This part closes the bottom of an electric leg, houses a brake and passes the leg's whole force to the hinge fork. 240 a year.

Datum: the lower face, z up the leg; angles from the motor's side.

- **Fork:** an 80 mm spigot, seated at z 5; four M10 threads on a 62 mm circle at 45 degrees.
- **Belt case:** face at z 81, 116 mm bore; four M8 threads, 22 mm deep, at radius 65.5 and ±80 and ±147 degrees.
- **Brake:** 106 × 40 mm, seat at z 25; four M5 × 50 screws on a 96 mm circle, the first at 15 degrees. Its lead leaves by an M12 × 1.5 elbow below, at radius 52 and -120 degrees.
- **Sensor:** M8 × 1, radial, z 73, 180 degrees.
- **Room:** a 5 mm cover with a 152 mm opening lies round the top on the motor's side only, from 25 mm off the axis.

Load 20.4 kN either way; once, in a runaway, 84 kN push or 73 kN pull.

Aluminium 6061-T6 keeps this thick-walled part near 2.3 kg, where steel would weigh almost three times that. It is turned from both ends at 150 mm across, then drilled.

- **Well:** 108 mm wide, narrowing to 106 over the last 4 mm to centre the brake.
- **Web:** 20 mm between fork and brake. The M10 heads are sunk 11 mm, so the brake sits flat over them, with 9 mm left under each.
- **Wall:** 21 mm, enough for four long M8 screws from below, and for the sensor's thread.
- **Top:** a 3 mm spigot centres the part in the belt case.
- **Lead:** a 7 mm hole in the well's floor meets the elbow's thread.

Service loads are modest. In a 73 kN pull the two M8 screws nearer the motor take 30 kN each, so they must be class 12.9. Their heads then dent the aluminium, and the part is replaced after such a crash.

The model, in CadQuery:

```python
"""End cap."""

import math
import cadquery as cq

SLIP = 0.04
COARSE = {5: 0.8}


def sin(degrees):
    return math.sin(math.radians(degrees))


def cos(degrees):
    return math.cos(math.radians(degrees))


def polar(radius, angle):
    return radius * cos(angle), radius * sin(angle)


CAP_AT = 105
CASE_AT = 186
TUBE_D = 150
FORK_SPIGOT_D, FORK_SPIGOT_L = 80, 5
FORK_SCREWS = [polar(31, 45 + 90 * k) for k in range(4)]
CAP_L, CAP_SPIGOT_D, CAP_SPIGOT_L, CAP_SEAT, FORK_SEAT = CASE_AT - CAP_AT, 116, 3, 9, 11
CAP_TOP = CAP_L + CAP_SPIGOT_L
WELL_D, WELL_FLOOR = 108, 25  # room for the screw's brake
BRAKE_D = 106
BRAKE_PILOT = 4
SENSOR_AT = 178
GLAND_ANGLE = -120
GLAND_R = 52
LEAD_WAY_R = 49.3
BRAKE_SCREWS = [polar(48, GLAND_ANGLE + 45 + 90 * k) for k in range(4)]
CAP_SCREWS = [polar(65.5, a) for a in (80, 147, -147, -80)]
END_CAP = [
    (0, FORK_SPIGOT_L), (FORK_SPIGOT_D / 2, FORK_SPIGOT_L), (FORK_SPIGOT_D / 2, 0), (TUBE_D / 2, 0), (TUBE_D / 2, CAP_L),
    ((CAP_SPIGOT_D - SLIP) / 2, CAP_L), ((CAP_SPIGOT_D - SLIP) / 2, CAP_TOP), (WELL_D / 2, CAP_TOP),
    (WELL_D / 2, WELL_FLOOR + BRAKE_PILOT + 2), (BRAKE_D / 2, WELL_FLOOR + BRAKE_PILOT), (BRAKE_D / 2, WELL_FLOOR), (0, WELL_FLOOR)]

INNER, OUTER = cq.selectors.RadiusNthSelector(0), cq.selectors.RadiusNthSelector(-1)

# Turned body with its chamfers
piece = cq.Workplane("XZ").polyline(END_CAP).close().revolve(360, (0, 0, 0), (0, 1, 0))
piece = piece.edges(OUTER).edges(">Z").chamfer(0.5)
piece = piece.faces("<Z").edges(INNER).chamfer(0.5)
piece = piece.faces("<Z").edges(OUTER).chamfer(1)
piece = piece.faces(">Z").edges(OUTER).chamfer(0.5)
piece = piece.faces(">Z").edges(INNER).chamfer(1)

# Fork screws, brake screws (M5) and lead way, from the floor of the well
piece = (
    piece.copyWorkplane(cq.Workplane("XY", origin=(0, 0, WELL_FLOOR)))
    .pushPoints(FORK_SCREWS).cboreHole(11, 17.5, FORK_SEAT)
    .pushPoints(BRAKE_SCREWS).cboreHole(5 - COARSE[5], 5, 13, 13 + math.ceil(2.5 * COARSE[5]))
    .pushPoints([polar(LEAD_WAY_R, GLAND_ANGLE)]).hole(7, WELL_FLOOR - 10)
)

# Cap screws and cable gland (M12 x 1.5), from below
piece = (
    piece.copyWorkplane(cq.Workplane("XY"))
    .pushPoints(CAP_SCREWS).circle(9 / 2).cutBlind(CAP_L)
    .pushPoints(CAP_SCREWS).circle(14.5 / 2).cutBlind(CAP_SEAT)
    .pushPoints([polar(GLAND_R, GLAND_ANGLE)]).circle((12 - 1.5) / 2).cutBlind(10 + math.ceil(2.5 * 1.5))
    .pushPoints([polar(GLAND_R, GLAND_ANGLE)]).circle(12 / 2).cutBlind(10)
)

# Sensor (M8 x 1), through the wall
piece = (
    piece.copyWorkplane(cq.Workplane("YZ", origin=(-TUBE_D / 2, 0, SENSOR_AT - CAP_AT)))
    .circle(8 / 2).cutBlind((TUBE_D - WELL_D) / 2 + 1)
)

result = piece
```
